Frame of a SCARA's outer arm, elbow to quill, indoors. Datum: elbow axis on the underside; quill at x −260.

- Elbow reducer ring: Ø70, z 3, twelve M3 on Ø62 from 15°.
- Motor flange: Ø52 spigot, z 17, M5 on Ø82 at 30/150/210/330°.
- Spline nut: Ø56 pilot, z 26, six M4 on Ø64 from 30°; belt to x −128, z 38–54, 69 wide at the nut.
- Deck, z 59: nut housing, Ø74 spigot, M4 on Ø82 at 80/145/215/280°; drives at x −193/−128/−69, M4 at ±12/±37; cover M3 at x −213/−69, y ±53; cable-post M4 at (−37,±37), (−99,−37), (−161,−37).
- Underside: stop cup, three M4 on Ø74 from 60°; elbow stops, Ø22, at (−141,±21), 18 kN.
- Rear, x 61: bracket, M5 at (±8,38).
- Side, y −59: socket plate 66×17 at (−195,44), cable from elbow.

Payload 5 kg; 300 yearly.

Elbow and quill must stay parallel, and fittings sit on five sides. I mill the frame from one flat bar of 6061-T6 in three set-ups on a four-axis mill, with all seats bored; it is 375 × 118 × 59 mm.

A trough from above, 64 mm wide, holds belt and elbow motor. It widens to 70 mm at the nut, just past the 69 mm belt. Two bays go down to a 5 mm floor to save mass.

Between them a rib 26 mm high seats the elbow stops: 22 mm of bore and 4 mm of floor for a screw. At 18 kN, acting 8.5 mm below the frame, the seat's edge sees 18,000 / 22² × 6.32 = 235 MPa, under the alloy's yield of about 275.

The ledges beside the trough carry the drives. Pockets 24 mm deep lighten them from below and leave 5 mm walls. The user cable lies in a 6.5 mm channel in the near ledge, walled off from the belts. Extra M4 threads in the sides serve the user.

CAD program (FreeCAD, mm):

```python
"""Outer arm frame."""

import math
import FreeCAD as App
import Part
from FreeCAD import Vector

OUTER = 260
ARM_W = 118
LEAD_IN = 0.5
PITCH = {3: 0.5, 4: 0.7, 5: 0.8, 6: 1.0, 8: 1.25}
CORE = {3: 2.5, 4: 3.3, 5: 4.2, 6: 5.0, 8: 6.8}
CLEAR = {3: 3.4, 4: 4.5, 5: 5.5, 6: 6.6, 8: 9.0}
CBORE = {3: 6, 4: 8, 5: 9.5, 6: 11, 8: 14}
TAP_DEPTH = {3: 7.5, 4: 9.5, 5: 9.5, 6: 10, 8: 15.5}
DRILL_POINT = 140
ELBOW_SPLINE_D, ELBOW_SPLINE_CIRCLE, ELBOW_M, ELBOW_MOUTH = 70, 62, 3, 52
UNIT_SCREWS = 12
UNIT_START = 15
SPLINE_SEAT = 3
WEB_T = 14
FLANGE_CIRCLE = 82
FLANGE_ROOM = 94
NARROW_POCKET_R = 8
ARM_STOP_FOOT, ARM_STOP_SUNK = 22, 22
FRAME_STOPS = [(-141, s * 21) for s in (-1, 1)]
SLEEVE_M = 6
SEAT_FLOOR = 4
STOP_RIB = ARM_STOP_SUNK + SEAT_FLOOR
FRAME_H = 59
FRAME_REAR, FRAME_NOSE, FRAME_NOSE_W, FRAME_CHAMFER = 61, 54, 54, 30
ELBOW_FLOOR = SPLINE_SEAT + WEB_T
BAYS, BAY_W, BAY_FLOOR, BAY_R = [(-218, -157), (-125, -51)], 64, 5, 11  # the rib between them seats the elbow's stops
BAY_REAR = BAYS[-1][1]
LEDGE_POCKETS, LEDGE_POCKET_Y, LEDGE_POCKET_W, LEDGE_POCKET_DEPTH = [(-216, -162), (-120, -52)], 45.5, 17, 24  # in the underside
CHANNEL_END, CHANNEL_Y, CHANNEL_W, CHANNEL_DEPTH = -180, -44.5, 6.5, 18.5  # the user cable lies in it, walled off from the belts and under the cover's rim
NOSE_POCKET, NUT_SEAT, MOUTH_LEAD, BELT_WAY_L, BELT_WAY_W = 74, 26, 1, 38, 70
USER_HOLES, USER_HOLE_Z, REAR_HOLES = [38 - 100 * k for k in range(4)], 31, [(s * 47, 26) for s in (-1, 1)]
DSUB_X, DSUB_Z, GRIP_HOLE_X = -195, 44, -221  # the user socket, and beside it a thread for the grip of its cable
DSUB_PLATE, DSUB_PLATE_T, DSUB_PLAY, DSUB_R, DSUB_SCREW_PITCH = (66, 17), 1.2, 0.6, 3.5, 56
DSUB_SLOT, DSUB_SLOT_DEPTH, DSUB_THREAD = (44, 14, 5.5), 25, 6  # room for the socket and its cores
NUT_PILOT = 56
NUT_CIRCLE = 64
CUP_CIRCLE = 74
CUP_THREAD = 10
CUP_SCREW_M = 4  # shoulder screw
HOUSING_CIRCLE = 82
HOUSING_ANGLES = (80, 145, 215, 280)
HTD3_PITCH = 3
HTD5_PITCH = 5


def belt_drive(pitch, large, small, teeth):
    """The centre distance of two pulleys with a belt of so many teeth round them."""
    r1, r2 = (n * pitch / (2 * math.pi) for n in (large, small))
    apart = teeth * pitch / 3
    for _ in range(30):
        lean = math.asin((r1 - r2) / apart)
        apart = (teeth * pitch - math.pi * (r1 + r2) - 2 * lean * (r1 - r2)) / (2 * math.cos(lean))
    return apart


LIFT_BELT, ROLL_BELT, MOTOR_BELT = belt_drive(HTD3_PITCH, 48, 32, 85), belt_drive(HTD5_PITCH, 42, 15, 82), belt_drive(HTD3_PITCH, 78, 18, 92)
IDLER_X = -OUTER + ROLL_BELT
ROLL_MOTOR_X, LIFT_MOTOR_X = IDLER_X + MOTOR_BELT, -OUTER + LIFT_BELT
SLOT_X = 12
SLOT_Y = 37
SLOTS = [(a * SLOT_X, b * SLOT_Y) for a in (-1, 1) for b in (-1, 1)]
POST_SETBACK = 32
CABLE_POSTS = [(x, -SLOT_Y) for x in (ROLL_MOTOR_X + POST_SETBACK, (ROLL_MOTOR_X + IDLER_X) / 2, LIFT_MOTOR_X + POST_SETBACK)] + [(ROLL_MOTOR_X + POST_SETBACK, SLOT_Y)]
LUGS = [(x, s * 53) for x in (-213, -69) for s in (-1, 1)]
LUG_THREAD = 10
GUSSET_BOLTS = [(s * 8, -21) for s in (-1, 1)]
FLIP = App.Rotation(Vector(1, 0, 0), 180)


def circle(d, count, start=0):
    return [(d / 2 * math.cos(a), d / 2 * math.sin(a)) for a in (math.radians(start + 360 * k / count) for k in range(count))]


def shifted(places, x, y=0):
    return [(x + u, y + v) for u, v in places]


def on_top(places, z):
    return [App.Placement(Vector(x, y, z), App.Rotation()) for x, y in places]


def beneath(places, z):
    return [App.Placement(Vector(x, y, z), FLIP) for x, y in places]


def facing(place, way):
    return App.Placement(Vector(*place), App.Rotation(Vector(0, 0, 1), Vector(*way)))


def section(*points):
    """A half section (radius, z), to be revolved about z."""
    corners = [Vector(r, 0, z) for r, z in points]
    return Part.Face(Part.makePolygon(corners + corners[:1]))


def both_sides(half):
    return [*half, *[(x, -y) for x, y in half[::-1]]]


def drilled_depth(m, depth):
    return depth + 2 * PITCH[m]


def point_length(d):
    return d / 2 / math.tan(math.radians(DRILL_POINT / 2))


def revolved(profile, places):
    """The revolved profile at each place; a place's z points out of the work."""
    tool = profile.revolve(Vector(0, 0, 0), Vector(0, 0, 1), 360)
    return [tool.transformed(place.toMatrix()) for place in places]


def holes(places, d, depth, lead=0):
    mouth = [(d / 2 + lead, 0), (d / 2, -lead)] if lead else [(d / 2, 0)]
    return revolved(section((0, 0), *mouth, (d / 2, -depth), (0, -depth)), places)


def tapped_holes(places, m, depth=None):
    depth = depth or TAP_DEPTH[m]
    r, end = CORE[m] / 2, drilled_depth(m, depth)
    return revolved(section((0, 0), (m / 2, 0), (m / 2, -depth), (r, -depth), (r, -end), (0, -end - point_length(CORE[m]))), places)


def counterbored_holes(places, m, sunk, depth):
    return revolved(section((0, 0), (CBORE[m] / 2, 0), (CBORE[m] / 2, -sunk), (CLEAR[m] / 2, -sunk), (CLEAR[m] / 2, -depth), (0, -depth)), places)


def pocket(plane, centre, length, width, radius, depth):
    x, y = centre
    box = Part.makeBox(length, width, depth, Vector(x - length / 2, y - width / 2, -depth))
    box = box.makeFillet(radius, [e for e in box.Edges if e.BoundBox.ZLength > depth / 2])
    return box.transformed(plane.toMatrix())


def channel(start, end, y, width, z, depth):
    """A slot with round ends about its start and end, sunk from z."""
    r = width / 2
    a, b = Vector(start, y - r, z), Vector(end, y - r, z)
    c, d = Vector(end, y + r, z), Vector(start, y + r, z)
    wire = Part.Wire([
        Part.LineSegment(a, b).toShape(),
        Part.Arc(b, Vector(end + r, y, z), c).toShape(),
        Part.LineSegment(c, d).toShape(),
        Part.Arc(d, Vector(start - r, y, z), a).toShape(),
    ])
    return Part.Face(wire).extrude(Vector(0, 0, -depth))


FLANGE_HOLES = circle(FLANGE_CIRCLE, 2, 30) + circle(FLANGE_CIRCLE, 2, 150)
NUT_HOLES = circle(NUT_CIRCLE, 6, 30)
CUP_HOLES = circle(CUP_CIRCLE, 3, 60)
HOUSING_HOLES = [circle(HOUSING_CIRCLE, 1, angle)[0] for angle in HOUSING_ANGLES]
LEDGE_HOLES = [*shifted(HOUSING_HOLES, -OUTER), *[place for x in (LIFT_MOTOR_X, IDLER_X, ROLL_MOTOR_X) for place in shifted(SLOTS, x)], *CABLE_POSTS]
FRAME_OUTLINE = both_sides([(-OUTER - FRAME_NOSE, -FRAME_NOSE_W / 2), (FRAME_CHAMFER - OUTER - FRAME_NOSE, -ARM_W / 2), (FRAME_REAR, -ARM_W / 2)])
EDGE = 0.4  # broken edges of the arms
SPLINE_HOLES = circle(ELBOW_SPLINE_CIRCLE, UNIT_SCREWS, UNIT_START)

top = App.Placement(Vector(0, 0, FRAME_H), App.Rotation())
side = App.Placement(Vector(0, -ARM_W / 2, 0), App.Rotation(Vector(1, 0, 0), 90))
ledge = App.Placement(Vector(0, 0, LEDGE_POCKET_DEPTH), App.Rotation())

outline = [Vector(x, y, 0) for x, y in FRAME_OUTLINE]
frame = Part.Face(Part.makePolygon(outline + outline[:1])).extrude(Vector(0, 0, FRAME_H))
frame = frame.makeChamfer(EDGE, [e for e in frame.Edges if e.BoundBox.ZLength < EDGE])

cuts = [
    # One trough: the spline nut's pocket, the roll belt's bay and the elbow motor's pocket.
    holes(on_top([(-OUTER, 0)], FRAME_H), NOSE_POCKET, FRAME_H - NUT_SEAT, EDGE),
    [pocket(top, (-OUTER / 2, 0), OUTER, BAY_W, BAY_R, FRAME_H - NUT_SEAT)],
    [pocket(top, (BELT_WAY_L / 2 - OUTER, 0), BELT_WAY_L, BELT_WAY_W, BAY_R, FRAME_H - NUT_SEAT)],
    [pocket(top, (BAY_REAR, 0), -2 * BAY_REAR, BAY_W, BAY_R, FRAME_H - ELBOW_FLOOR)],
    [pocket(top, ((front + rear) / 2, 0), rear - front, BAY_W, BAY_R, FRAME_H - BAY_FLOOR) for front, rear in BAYS],
    holes(on_top([(0, 0)], FRAME_H), FLANGE_ROOM, FRAME_H - ELBOW_FLOOR),
    # Underside
    [
        pocket(ledge, ((front + rear) / 2, s * LEDGE_POCKET_Y), rear - front, LEDGE_POCKET_W, NARROW_POCKET_R, LEDGE_POCKET_DEPTH)
        for front, rear in LEDGE_POCKETS
        for s in (-1, 1)
    ],
    holes(beneath(FRAME_STOPS, 0), ARM_STOP_FOOT, ARM_STOP_SUNK, LEAD_IN),
    holes(beneath(FRAME_STOPS, 0), CLEAR[SLEEVE_M], STOP_RIB),
    tapped_holes(beneath(shifted(CUP_HOLES, -OUTER), 0), CUP_SCREW_M, CUP_THREAD),
    # Elbow
    holes(on_top([(0, 0)], ELBOW_FLOOR), ELBOW_MOUTH, ELBOW_FLOOR, MOUTH_LEAD),
    holes(beneath([(0, 0)], 0), ELBOW_SPLINE_D, SPLINE_SEAT, EDGE),
    counterbored_holes(on_top(SPLINE_HOLES, ELBOW_FLOOR), ELBOW_M, ELBOW_M + 0.5, ELBOW_FLOOR),
    tapped_holes(on_top(FLANGE_HOLES, ELBOW_FLOOR), 5),
    # Quill and belt drives
    holes(on_top([(-OUTER, 0)], NUT_SEAT), NUT_PILOT, NUT_SEAT, EDGE),
    tapped_holes(on_top(shifted(NUT_HOLES, -OUTER), NUT_SEAT), 4),
    tapped_holes(on_top(LEDGE_HOLES, FRAME_H), 4),
    tapped_holes(on_top(LUGS, FRAME_H), 3, LUG_THREAD),
    # User socket, user threads and the gusset's threads
    [pocket(side, (DSUB_X, DSUB_Z), *[size + DSUB_PLAY for size in DSUB_PLATE], DSUB_R, DSUB_PLATE_T)],
    [pocket(side, (DSUB_X, DSUB_Z), *DSUB_SLOT, DSUB_SLOT_DEPTH)],
    [channel(CHANNEL_END, 0, CHANNEL_Y, CHANNEL_W, FRAME_H, CHANNEL_DEPTH)],
    tapped_holes([facing((DSUB_X + s * DSUB_SCREW_PITCH / 2, DSUB_PLATE_T - ARM_W / 2, DSUB_Z), (0, -1, 0)) for s in (-1, 1)], 3, DSUB_THREAD),
    tapped_holes([facing((x, s * ARM_W / 2, USER_HOLE_Z), (0, s, 0)) for x in USER_HOLES for s in (-1, 1)], 4),
    tapped_holes([facing((GRIP_HOLE_X, -ARM_W / 2, USER_HOLE_Z), (0, -1, 0))], 4),
    tapped_holes([facing((FRAME_REAR, y, z), (1, 0, 0)) for y, z in REAR_HOLES], 4),
    tapped_holes([facing((FRAME_REAR, y, FRAME_H + z), (1, 0, 0)) for y, z in GUSSET_BOLTS], 5),
]
for tools in cuts:
    frame = frame.cut(tools).removeSplitter()

result = frame
Part.show(result)
```
